- One sheet of the 180 mm stator stack in an eight-pole servo motor: it carries the magnetic field and holds the winding.
- Outside: an aluminium housing bored to 175.00 mm when cold. It is heated to 180 °C for assembly, and must still hold the stack against 120 N m when both are 100 K above room temperature. Nothing may pierce the housing.
- Inside: a rotor of 103.6 mm diameter on ball bearings, with 0.75 T in the gap.
- Winding: 36 coils, two coil sides in each of 36 slots. Each side has eight turns of three 1.25 mm wires, fed in singly from the bore, inside a 0.25 mm paper liner.
- Field frequency: 100 Hz at full speed.
- Stock: one magnetic grade per sheet thickness.
- Quantity: 720,000 a year.

At this number a progressive die is the obvious process. The stocked 0.5 mm grade, M400-50A, suits 100 Hz, and an insulating coat on both faces keeps eddy currents within each sheet.

The outside is 175.28 mm. At 180 °C the housing bore grows by 0.66 mm, so the stack drops in. At 100 K above room temperature aluminium outgrows steel by 0.20 mm, which leaves 0.08 mm of grip without pins.

The bore of 105 mm leaves a 0.7 mm gap. Teeth are 5.2 mm wide with parallel sides: 0.75 T over a 9.2 mm slot pitch becomes about 1.3 T in the tooth. The slots widen outward and offer about 130 mm² for 59 mm² of copper. Their 2.6 mm mouths pass the wires one by one.

Six grooves of 2 mm radius in the rim let the sheets be welded into a stack without seams standing proud of the shrink fit.

The model, in FreeCAD:

```python
"""Stator lamination."""

import FreeCAD as App
import Part
from FreeCAD import Vector
from math import acos, cos, radians, sin, tan

STATOR_D = 175
LAMINATION = 0.5                  # with an insulating coat on both faces
SLOTS, STATOR_BORE, TOOTH_W, SLOT_MOUTH = 36, 105, 5.2, 2.6
SLOT_NECK, SLOT_TOP, SLOT_FLOOR, SLOT_R = 53.5, 55, 76, 2
WELD_GROOVES, WELD_GROOVE_R = 6, 2
STATOR_SHRINK = 0.28              # on the diameter; the stack drops into the housing at 180 C, and stays tight when the motor is hot


def outline(points):
    """A face in XY through corners (x, y) or (x, y, radius)."""
    ends, arcs, edges = [], {}, []
    for k, point in enumerate(points):
        here, before, after = (Vector(*p[:2]) for p in (point, points[k - 1], points[(k + 1) % len(points)]))
        if len(point) == 2:
            ends.append((here, here))
            continue
        a, b = (before - here).normalize(), (after - here).normalize()
        half = acos(a.dot(b)) / 2
        ends.append((here + a * (point[2] / tan(half)), here + b * (point[2] / tan(half))))
        middle = here + (a + b).normalize() * (point[2] * (1 / sin(half) - 1))
        arcs[k] = Part.Arc(ends[-1][0], middle, ends[-1][1]).toShape()
    for k, (start, end) in enumerate(ends):
        if (ends[k - 1][1] - start).Length > 1e-6:
            edges.append(Part.LineSegment(ends[k - 1][1], start).toShape())
        if k in arcs:
            edges.append(arcs[k])
    return Part.Face(Part.Wire(edges))


def turned(point, angle):
    c, s = cos(radians(angle)), sin(radians(angle))
    return (point[0] * c - point[1] * s, point[0] * s + point[1] * c, *point[2:])


def flipped(points, sx, sy=1):
    return [(p[0] * sx, p[1] * sy, *p[2:]) for p in points]


def ring_of(radius, count, start=0):
    return [turned((radius, 0), start + k * 360 / count) for k in range(count)]


def slot_half(x):
    """Half the width of a slot between parallel teeth, x from the axis."""
    half = radians(180 / SLOTS)
    return x * tan(half) - TOOTH_W / 2 / cos(half)


def both_sides(points):
    return flipped(points, 1, -1) + points[::-1]


def slot_outline():
    return both_sides([(STATOR_BORE / 2 - 3, SLOT_MOUTH / 2), (SLOT_NECK, SLOT_MOUTH / 2), (SLOT_TOP, slot_half(SLOT_TOP)), (SLOT_FLOOR, slot_half(SLOT_FLOOR), SLOT_R)])


WELD_SPOTS = ring_of(STATOR_D / 2, WELD_GROOVES, 180 / WELD_GROOVES)

sheet = Part.makeCylinder((STATOR_D + STATOR_SHRINK) / 2, LAMINATION)
sheet = sheet.cut(Part.makeCylinder(STATOR_BORE / 2, LAMINATION))

slot = outline(slot_outline()).extrude(Vector(0, 0, LAMINATION))
cutters = [slot.rotated(Vector(0, 0, 0), Vector(0, 0, 1), k * 360 / SLOTS) for k in range(SLOTS)]
cutters += [Part.makeCylinder(WELD_GROOVE_R, LAMINATION, Vector(*spot)) for spot in WELD_SPOTS]

result = sheet.cut(cutters).removeSplitter()
Part.show(result)
```
